Play at a press slide's ball joint is set by a large threaded plug. Once set, the plug must not creep. Design the part that locks it.

Heights are from the slide's machined top face, on which the part bears.
- Plug: thread M200x4, standing 23 mm proud of the face. Above that is a plain 192 mm neck with spanner holes, whose lower edges are at 26.5 mm and must stay free.
- The slide's own thread has a 202 mm mouth at the face.
- The face is 304 mm wide between walls and 256 mm deep, open at front and back.
- The plug carries 28 kN upward at each stroke, 37 a minute, with shock from the blow.
- It is tightened by hand tool from the front, where there is little room to swing.
- Oil and dust. 40 needed yearly.

A flat ring nut on the plug's own thread fits this best. Tightened on the slide's face, it pulls the plug upward, the same way as the working load, so the threads stay seated on one flank when the slide is lifted.

I make it 22 mm high, which uses nearly all of the 23 mm of thread and leaves the spanner holes free. At 245 mm outside it has a bearing face about 20 mm wide round the 202 mm mouth, and stays within the 256 mm depth.

Six notches, 18 mm wide and 8 mm deep, take a hook spanner and give a fresh bite every 60 degrees. Under them 14.5 mm of wall remains outside the thread.

It is C45, turned from hollow bar with its M200x4 thread. The notches are milled, with 4.5 mm corners.

The part in CadQuery (millimetres):

```python
"""Jam nut."""

import cadquery as cq

TAKE_UP_D = 200
JAM_D = 245
JAM_H = 22
JAM_NOTCHES = 6
JAM_NOTCH = (18, 8, 4.5)


def ring(outer, bore, z0, z1, edge=1):
    """A turned ring with broken edges."""
    return (
        cq.Workplane("XY", origin=(0, 0, z0))
        .circle(outer / 2)
        .circle(bore / 2)
        .extrude(z1 - z0)
        .faces("|Z")
        .edges()
        .chamfer(edge)
    )


wide, deep, corner = JAM_NOTCH
nut = ring(JAM_D, TAKE_UP_D, 0, JAM_H)

# for a hook spanner
notch = cq.Workplane("XY").rect(2 * deep, wide).extrude(JAM_H).edges("|Z").fillet(corner)
notches = (
    cq.Workplane("XY")
    .polarArray(JAM_D / 2, 180 / JAM_NOTCHES, 360, JAM_NOTCHES)
    .eachpoint(lambda loc: notch.val().moved(loc))
)

result = nut.cut(notches)
```
